The two front casters of a 500 kg AGV share a cross beam that rocks about a central pivot, so both stay on an uneven floor. Heights are from the floor, sideways distances from the pivot.

- Pivot: a 42 mm hub tube, axis at height 108, runs fore and aft.
- Casters: at ±180 mm, under seat plates 85 mm across whose tops are at 107.7.
- Floor contact lies under the beam, or up to 40 mm ahead in reverse.
- Load: 1.5 kN on each caster; a blow of 6 kN on one.
- Swing: 1° each way to rubber buffers at ±75 (tips at height 71.4), then at 1.5° onto steel ribs at 105.5 to 111.9 (tops at 69.9).
- Room: a shelf at height 150, out to 118 mm; a scanner 13 mm ahead of the beam's middle plane.
- 300 a year, indoors.

A single plate on edge carries this best: deep against the wheel loads and thin enough for the scanner. I take 19 mm S355, laser-cut, which stays 3.5 mm clear of it. Hub and caster seats are welded on.

The weak place is the neck inside each seat, 36 mm deep. The 6 kN blow acts 43 mm out from it: 260 N m over 4,115 mm³ is 63 MPa. With the wheels turned 40 mm ahead, torsion adds about 76 MPa of shear, 146 MPa in all as an equivalent stress. That is well under the 345 of S355 this thick.

In the middle the beam is 71 mm deep and leaves 14 mm of steel below the hub's hole. The flat underside sits at height 72.9, so it meets a buffer at 1°. It runs on past the ribs, so the same edge lands on them at 1.5°. The top, at 143.7, still clears the shelf when the beam is fully tilted.

The model, in CadQuery:

```python
"""Caster beam, drawn lying flat: x runs sideways from the pivot, y is the height from the floor, and z runs through the plate.

Its necks bear a blow of 6 kN on a caster. Its shoulders land on the steel ribs once a buffer is squeezed.
"""

from math import radians, tan
import cadquery as cq

T6 = 6.35
T13 = 12.7
T19 = 19.05
CASTER_Y = 180
CASTER_H = 95
BEAM_SWING = (1, 1.5)
TUBE_D = 42
BEAM_Z = 108
BEAM_NECK = 36
BEAM_STOP_Y = 75
BUFFER_H = 25
PAD_TOP = CASTER_H + T13
TUBE_HOLE = TUBE_D + 0.2
BASE_Z = 40
RIB_Y = 105.5
FLOOR = BASE_Z + T6


def both_sides(half):
    """The points of an outline that is symmetric about x = 0."""
    return [*half, *((-p[0], *p[1:]) for p in reversed(half))]


def stop_z(arm, swing):
    """The underside that meets a buffer at the end of the swing."""
    return FLOOR + BUFFER_H + arm * tan(radians(swing[0])) + 0.2


BEAM_FOOT = stop_z(BEAM_STOP_Y, BEAM_SWING)

# a third number on a point is its corner radius
points = both_sides([(RIB_Y + T6 + 4, BEAM_FOOT, 3), (CASTER_Y - 50, PAD_TOP, 10), (CASTER_Y + 34, PAD_TOP),
                     (CASTER_Y + 34, PAD_TOP + 16, 10), (CASTER_Y - 32, PAD_TOP + BEAM_NECK, 60)])

beam = (
    cq.Workplane("XY")
    .polyline([p[:2] for p in points])
    .close()
    .moveTo(0, BEAM_Z)
    .circle(TUBE_HOLE / 2)
    .extrude(T19)
)
for x, y, *radius in points:
    if radius:
        beam = beam.edges(cq.selectors.NearestToPointSelector((x, y, T19 / 2))).fillet(radius[0])

result = beam
```
